Thin loose wires pass through the hollow end of a robot's forearm and twist up to 300° each way, all day. They must not rub on steel edges or on a rough cast bore. Protect them.

Measure from the shoulder on the tube's end, plus into the tube. The tube has a cast bore of 66 mm as far as +38 mm, where it widens. Its machined end is at −4 mm. A gear wheel is screwed on there. It has a 66 mm bore from −6.3 to −89 mm. Between tube end and wheel lies a gap 2.3 mm wide, with an O-ring of 76 mm inside diameter in it. Everything named turns together. Keep at least 50 mm clear for the wires. The bore is dry. 600 a year.

The wires need a smooth, slippery wall past both edges, so the liner is one tube of acetal, which is kind to wire insulation and turns cleanly. It is 136 mm long, from −90 to +46 mm: 1 mm past the wheel's end and 8 mm past the narrow cast bore.

A flange holds it without screws. It is 72 mm across, inside the 76 mm O-ring, and 2.1 mm thick, so the 2.3 mm gap catches it with 0.2 mm to spare and the wheel still seats on the tube.

The wheel side is 65.8 mm outside, a sliding fit in the machined bore. The tube side is only 63 mm, because a cast bore is rough and may be off centre. The bore is 54 mm throughout and flares to 60 mm at both mouths, so twisting wires meet no sharp corner.

CAD program (build123d, mm):

```python
"""Cable liner. z runs into the tube; the shoulder that the brief measures from lies at z = -156 (TUBE_BACK)."""

import math
from build123d import *

SIDE = Rot(90, 0, 0)  # stands a flat profile upright: its y becomes z
GROOVE_DEPTH = 2.3
COVER_BACK = -245
TUBE_BACK = -156
TUBE_BORE = 66


def outline(points):
    """A face through corners (x, y) or (x, y, radius)."""
    spans = []
    for before, here, after in zip(points[-1:] + points[:-1], points, points[1:] + points[:1]):
        corner, r = Vector(*here[:2]), here[2] if len(here) > 2 else 0
        u, v = (Vector(*before[:2]) - corner).normalized(), (Vector(*after[:2]) - corner).normalized()
        half = math.acos(max(-1, u.dot(v))) / 2
        spans.append([corner + u * r / math.tan(half), corner + (u + v).normalized() * (r / math.sin(half) - r), corner + v * r / math.tan(half)] if r else [corner])
    return joined(spans)


def joined(spans):
    edges = []
    for span, following in zip(spans, spans[1:] + spans[:1]):
        if len(span) == 3:
            edges.append(Edge.make_three_point_arc(*span))
        if (following[0] - span[-1]).length > 1e-6:
            edges.append(Edge.make_line(span[-1], following[0]))
    return Face(Wire(edges))


def turned(profile, at=Pos(), mode=Mode.ADD):
    """Revolves corners (r, z) or (r, z, radius) about z."""
    revolve(at * SIDE * outline(profile), Axis(at.position, Plane(at).z_dir), mode=mode)


def land(d, z0, z1, low=0.0, high=0.0):
    """One diameter of a turned profile, with chamfers at its ends."""
    r = d / 2
    return ([(r - low, z0)] if low else []) + [(r, z0 + low), (r, z1 - high)] + ([(r - high, z1)] if high else [])


WHEEL_4_SEAT = 4 + GROOVE_DEPTH  # the tube's pilot and an O-ring
LINER_BORE, LINER_MOUTH, LINER_FLANGE = 54, 3, TUBE_BACK - WHEEL_4_SEAT
LINER_PROFILE = (land(TUBE_BORE - 0.2, COVER_BACK - 1, LINER_FLANGE, low=1) + land(TUBE_BORE + 6, LINER_FLANGE, LINER_FLANGE + GROOVE_DEPTH - 0.2)
                 + land(TUBE_BORE - 3, LINER_FLANGE + GROOVE_DEPTH - 0.2, TUBE_BACK + 46, high=0.5))
LINER_INSIDE = [(LINER_BORE / 2 + flare, z + side * back) for z, side in ((LINER_PROFILE[-1][1], -1), (LINER_PROFILE[0][1], 1))
                for flare, back in ((LINER_MOUTH, 0), (1, 2), (0, 7))[::-side]]

with BuildPart() as liner:
    turned(LINER_PROFILE + LINER_INSIDE)

result = liner.part
```
